Middle gear of a two-stage drive, from an 8,700 rpm motor to the main brush of a robot vacuum. Heights are from the case's outer mounting face.

The motor's pinion has 13 teeth and sits 23.2 mm from our 2 mm steel pin, at heights 7.4 to 11.6. The brush's gear has 25 teeth and sits 14.8 mm from the pin on the other side, at 3.6 to 7.6. Both are PA6, module 0.8, 20 degrees. The pinion has a profile shift of +0.3, the brush's gear −0.3.

Between the case's post and the cover's boss there is room from 3.4 to 10.8 round the pin. The cover itself is at 12.

The brush needs about 1,200 rpm and 0.055 N m, with 0.3 N m when it jams on a carpet fringe. The case is greased and closed. We build 50,000 a year.

The centres settle the teeth: 23.2 mm leaves 45 against the motor's 13, and 14.8 mm leaves 12 against the brush's 25. Together they give 7.2:1, or 1,206 rpm. The shifts mirror those of the partners, which also spares the 12 teeth from undercut.

Both sets are one acetal moulding, so no joint has to carry the torque. Acetal runs well against PA6 and on a steel pin.

A jam puts 0.3/0.010 = 30 N on the small teeth. Over 4 mm of face, with a form factor of 0.3, that is about 31 MPa, roughly half of what acetal stands.

The large gear is 3.6 mm wide, but inside its rim it is dished to a 1.9 mm web, which avoids a thick disc that would shrink unevenly. A small boss lengthens the bore to 7.05 mm and leaves 0.35 mm of end play. The bore is 2.12 mm, for free running.

All teeth stand in one half of the mould, so a mismatch between halves can't make the two sets eccentric.

CAD program (build123d, mm):

```python
"""Roller idler."""

from math import acos, cos, degrees, pi, radians, sin, tan
from build123d import *

DRAFT = 0.6
SHIFT, BACKLASH = 0.3, 0.1
ROLLER_STAGES = [(0.8, 13, 45), (0.8, 12, 25)]  # 7.2:1


def polar(r, angle, at=(0, 0)):
    return at[0] + r * cos(radians(angle)), at[1] + r * sin(radians(angle))


def disc(d, *centres):
    with BuildSketch() as sketch:
        with Locations(*(centres or [(0, 0)])):
            Circle(d / 2)
    return sketch.sketch


def joined(*sketches):
    with BuildSketch() as sketch:
        for one in sketches:
            add(one)
    return sketch.sketch


def teeth(module, count, shift, phase=0):
    """Involute spur teeth, 20 degrees; one tooth points at the angle phase."""
    pressure, pitch = radians(20), module * count / 2
    base, root, tip = pitch * cos(pressure), pitch - module * (1.25 - shift), pitch + module * (1 + shift)
    involute = lambda a: tan(a) - a
    half = lambda r: degrees((pi / 2 + 2 * shift * tan(pressure) - BACKLASH) / count + involute(pressure) - involute(acos(min(base / r, 1))))
    start = max(base, root)
    radii, edges = (start, (start + tip) / 2, tip), []
    for k in range(count):
        middle = phase + k * 360 / count
        for side in (-1, 1):
            edges.append(Edge.make_three_point_arc(*(polar(r, middle + side * half(r)) for r in radii)))
            if root < start:
                edges.append(Edge.make_line(*(polar(r, middle + side * half(start)) for r in (root, start))))
        edges.append(Edge.make_line(polar(tip, middle - half(tip)), polar(tip, middle + half(tip))))
        edges.append(Edge.make_line(polar(root, middle + half(start)), polar(root, middle + 360 / count - half(start))))
    return joined(Face(Wire.combine(edges)[0]))


def drafted(sketch, base, tip, draft=DRAFT, plane=Plane.XY):
    """The sketch extruded from base to tip, narrowing by the draft."""
    way = plane.z_dir * (1 if tip > base else -1)
    neutral, solids = Plane(plane.origin + plane.z_dir * base, z_dir=way), []
    for face in sketch.faces():
        solid = Solid.extrude(plane.offset(base) * face, way * abs(tip - base))
        solids.append(solid.draft([f for f in solid.faces() if abs(f.normal_at().dot(way)) < 0.5], neutral, draft) if draft else solid)
    return Part(solids)


def pad(sketch, base, tip, draft=DRAFT, plane=Plane.XY):
    add(drafted(sketch, base, tip, draft, plane))


def pocket(sketch, mouth, floor, draft=DRAFT, plane=Plane.XY):
    add(drafted(sketch, mouth, floor, draft, plane), mode=Mode.SUBTRACT)


def holes(d, centres, z0, z1, plane=Plane.XY):
    pocket(disc(d, *centres), z0, z1, 0, plane)


def wheel_teeth(stage, gap=180):
    """The stage's large wheel, with a tooth gap toward its pinion, and the room inside its rim."""
    module, _, count = stage
    return teeth(module, count, -SHIFT, gap + 180 / count), module * (count - 3.1) - 3.2


outside, inside = wheel_teeth(ROLLER_STAGES[0], 0)
with BuildPart() as gear:
    pad(outside, 8, 11.6, 0)
    pocket(disc(inside), 11.6, 9.9, 0)
    pad(disc(5), 9.9, 10.55, 0)
    pad(teeth(ROLLER_STAGES[1][0], ROLLER_STAGES[1][1], SHIFT), 3.5, 8, 0)
    holes(2.12, [(0, 0)], 3.5, 12)

result = gear.part
```
